- Job: holds the motor of a sewing machine on the frame's end wall and lets the belt be tightened.
- Datum: main shaft axis on the wall's outer face; back and up are positive.
- Motor axis at (75, 26). The motor has a boss 14 mm across and 2 mm high, and two M4 holes 19 mm above and below its axis. It lies inboard, 60 mm in diameter, 92 mm long, 1.0 kg.
- Frame: M4 threads at (42, −1) and (31, 42).
- A handwheel of 37 mm radius turns on the main shaft. The motor pulley starts 5.6 mm outside the wall.
- The motor must shift at least 1.5 mm each way, front to back.
- Starting torque 0.2 N·m. Indoors, some oil. 30,000 a year.

Everything lies in one plane, so this is a flat stamping: 2.5 mm DC01, zinc-plated. It leaves about 3 mm to the pulley.

The motor hangs to one side, with its weight about 46 mm from the plate: 10 N × 46 mm = 460 N·mm. This twists the neck between motor and frame. The neck is about 55 mm high, so the stress is 3 × 460/(55 × 2.5²) = 4 MPa.

The frame screws run in horizontal slots, 4.5 mm wide with end centres 4 mm apart, which give the motor 2 mm each way. Both screws lie outside the handwheel's rim, at 42 and 52 mm from its axis, so the belt can be tightened with the wheel in place.

A 16 mm hole clears the motor's boss, and two 4.5 mm holes take its screws.

The part in FreeCAD (millimetres):

```python
"""Motor plate. x points back, y up and z out from the wall's outer face; the main shaft axis, the brief's datum, is at (85, 82)."""

import FreeCAD as App
import Part
from FreeCAD import Vector

MOTOR_AT = (160, 108)
PLATE_T = 2.5

MOTOR_PLATE_SCREWS = [(127, 81), (116, 124)]
MOTOR_SCREWS = [(MOTOR_AT[0], MOTOR_AT[1] + 19 * s) for s in (-1, 1)]
# A third number rounds that corner.
shape = [(108, 95, 10), (118, 74, 4), (140, 74, 10), (150, 81, 6), (176, 81, 8), (176, 135, 8), (150, 135, 6), (140, 130, 10), (108, 130, 4)]
t = PLATE_T
holes = [(MOTOR_AT, 16), *[(at, 4.5) for at in MOTOR_SCREWS]]


def slot(x, y, length, d):
    a, r = (length - d) / 2, d / 2
    p1, p2 = Vector(x - a, y - r, 0), Vector(x + a, y - r, 0)
    p3, p4 = Vector(x + a, y + r, 0), Vector(x - a, y + r, 0)
    wire = Part.Wire([
        Part.LineSegment(p1, p2).toShape(),
        Part.Arc(p2, Vector(x + a + r, y, 0), p3).toShape(),
        Part.LineSegment(p3, p4).toShape(),
        Part.Arc(p4, Vector(x - a - r, y, 0), p1).toShape(),
    ])
    return Part.Face(wire).extrude(Vector(0, 0, t))


points = [Vector(u, v, 0) for u, v, r in shape]
p = Part.Face(Part.makePolygon(points + points[:1])).extrude(Vector(0, 0, t))
for u, v, r in shape:
    corner = Vector(u, v, t / 2)
    edge = min(p.Edges, key=lambda e: e.CenterOfMass.distanceToPoint(corner))
    p = p.makeFillet(r, [edge])

for at, d in holes:
    p = p.cut(Part.makeCylinder(d / 2, t, Vector(*at, 0)))

for at in MOTOR_PLATE_SCREWS:
    p = p.cut(slot(*at, 4 + 4.5, 4.5))

result = p
Part.show(result)
```
